- Job: carries one finger of a three-jaw gripper and slides 13 mm outward. Radii are from the gripper's axis with the jaws closed, heights from the guide's floor.
- Guide: 27 wide, 8 deep, open at the body's rim, radius 62.5; greased, no wipers
- Cover above: heights 8 to 14, with a slot 17.5 wide from radius 22 outward that must stay shut inside; underneath, a recess 17.5 wide and 3.8 high begins at radius 7
- Lever: round nose 8.96 wide and 16 thick at radius 19.5, entering from below up to height 5.9; its centre drops to 1.5 at both ends of travel
- Two more jaws close on the same centre at 120°
- Finger: two M6 screws 24 apart along the jaw; 8 mm cross tenon and 5 mm dowel midway
- Load: grip of 1.45 kN, 20 above the finger face; up to 5.9 kN inward from the lever if this jaw is stopped alone
- 1,200 a year; open jaws within a 175 mm circle

An upturned T: a foot 26.93 × 7.96 mm in the guide and a 16 mm neck through the cover. Stainless 420 can be hardened for the sliding faces and needs no plating over ground fits. Milling, drilling and tapping are done soft; guide faces, pads, dowel hole and cross slots are ground afterwards.

The tail starts at radius 8.5. The three tails would touch at 7.8, and at full opening this one is at 21.5, still under the cover.

The nose's slot is 9 mm wide and runs right across, so a wheel can grind its flanks. It leaves only 1.76 mm of foot above it, which would see over 2,000 MPa at 5.9 kN. A rib 3.5 mm high bridges the slot and brings this to about 450 MPa.

The jaw ends at radius 65, 8 mm beyond the outer finger screw. A 2 mm hole through the dowel hole's floor takes a grease needle.

CAD program (CadQuery, mm):

```python
"""Jaw. X runs outward from the gripper's axis; the underside is z = 0."""

import math
import cadquery as cq

STROKE = 13  # of each jaw
EDGE = 0.3  # broken edges
LEAD = 0.5  # lead-in chamfers
RUNNING = 0.04
SLIP = 0.07
REAM_STOCK = 0.2
TAP_DRILL = {6: 5, 8: 6.8}
DRILL_POINT = 140
GUIDE_W, GUIDE_DEPTH = 27, 8
PIVOT_R = 26
NOSE_WAY = 9
JAW_W, JAW_FOOT_H = GUIDE_W - SLIP, GUIDE_DEPTH - RUNNING
JAW_TAIL = 8.5  # still under the cover when the jaw is open
JAW_END, JAW_CORNER = 65, 4
JAW_H, PAD = 15.5, 16
TENON_W, TENON_DEPTH = 8, 3.5  # 8 H7 cross slot for the finger's tenon
TENON_R = JAW_END - PAD - TENON_W / 2
NECK_START = JAW_END - 2 * PAD - TENON_W
FINGER_THREAD, FINGER_PITCH = 6, 24
FINGER_THREAD_DEPTH, FINGER_DRILL_DEPTH = 9, 11
FINGER_DOWEL, FINGER_DOWEL_DEPTH = 5, 7  # 5 H7
GREASE_HOLE = 2  # through the dowel hole's floor, for regreasing with a needle
SOCKET_R = PIVOT_R - STROKE / 2  # the slot for the lever's nose runs right across, so that a wheel can grind its flanks
SOCKET_DEPTH, SOCKET_FILLET = 6.2, 1
RIB_H = 3.5  # on the tail, bridging that slot
JAW_ROOT_FILLET = 0.5  # against cracks in the quench


def point_length(d):
    return d / 2 / math.tan(math.radians(DRILL_POINT / 2))


FINGER_SPOTS = [(TENON_R + side * FINGER_PITCH / 2, 0) for side in (-1, 1)]


def blind_hole(drill, drill_depth, size, depth):
    """A drilled hole down from z = 0 with its mouth chamfered, tapped or reamed to size over depth."""
    r = size / 2
    return (
        cq.Workplane("XZ")
        .polyline([
            (0, 0), (r + EDGE, 0), (r, -EDGE), (r, -depth), (drill / 2, -depth),
            (drill / 2, -drill_depth), (0, -drill_depth - point_length(drill)),
        ])
        .close()
        .revolve(360, (0, 0), (0, 1))
    )


def tapped_hole(size, depth, drill_depth):
    return blind_hole(TAP_DRILL[size], drill_depth, size, depth)


w, rib, floor = JAW_W / 2, JAW_FOOT_H + RIB_H, JAW_H - TENON_DEPTH
near, far = TENON_R - TENON_W / 2, TENON_R + TENON_W / 2
finger_hole = tapped_hole(FINGER_THREAD, FINGER_THREAD_DEPTH, FINGER_DRILL_DEPTH)
dowel_hole = blind_hole(FINGER_DOWEL - REAM_STOCK, FINGER_DOWEL_DEPTH + 1, FINGER_DOWEL, FINGER_DOWEL_DEPTH)

# Foot, its lower edges broken all round
foot = (
    cq.Workplane("XY")
    .polyline([
        (JAW_TAIL, -w), (JAW_END - JAW_CORNER, -w), (JAW_END, JAW_CORNER - w),
        (JAW_END, w - JAW_CORNER), (JAW_END - JAW_CORNER, w), (JAW_TAIL, w),
    ])
    .close()
    .extrude(JAW_FOOT_H)
    .faces("<Z").edges().chamfer(EDGE)
)

# Rib and neck, which the cross slot parts into two pads
neck = (
    cq.Workplane("XZ")
    .polyline([
        (JAW_TAIL, JAW_FOOT_H), (JAW_END, JAW_FOOT_H), (JAW_END, JAW_H), (far, JAW_H), (far, floor),
        (near, floor), (near, JAW_H), (NECK_START, JAW_H), (NECK_START, rib), (JAW_TAIL, rib),
    ])
    .close()
    .extrude(PAD / 2, both=True)
)
for x, z in ((far, floor), (near, floor), (NECK_START, rib)):
    neck = neck.edges(cq.selectors.NearestToPointSelector((x, 0, z))).fillet(JAW_ROOT_FILLET)

roots = cq.selectors.BoxSelector(
    (JAW_TAIL, -PAD / 2 - EDGE, JAW_FOOT_H - EDGE), (JAW_END, PAD / 2 + EDGE, JAW_FOOT_H + EDGE)
)
jaw = (
    foot.union(neck)
    .edges("|X").edges(roots).fillet(JAW_ROOT_FILLET)
    .faces(">Z").edges().chamfer(EDGE)
)

for x, y in FINGER_SPOTS:
    jaw = jaw.cut(finger_hole.translate((x, y, JAW_H)))
grease_hole = cq.Workplane("XY").center(TENON_R, 0).circle(GREASE_HOLE / 2).extrude(floor)
jaw = jaw.cut(dowel_hole.translate((TENON_R, 0, floor))).cut(grease_hole)

# Slot for the lever's nose, with a lead-in that also clears the lever's neck
flank = [(NOSE_WAY / 2 + LEAD, 0), (NOSE_WAY / 2, LEAD), (NOSE_WAY / 2, SOCKET_DEPTH)]
socket = (
    cq.Workplane("XZ", origin=(SOCKET_R, 0, 0))
    .polyline(flank + [(-x, z) for x, z in reversed(flank)])
    .close()
    .extrude(JAW_W, both=True)
    .faces(">Z").edges("|Y").fillet(SOCKET_FILLET)
)

result = jaw.cut(socket)
```
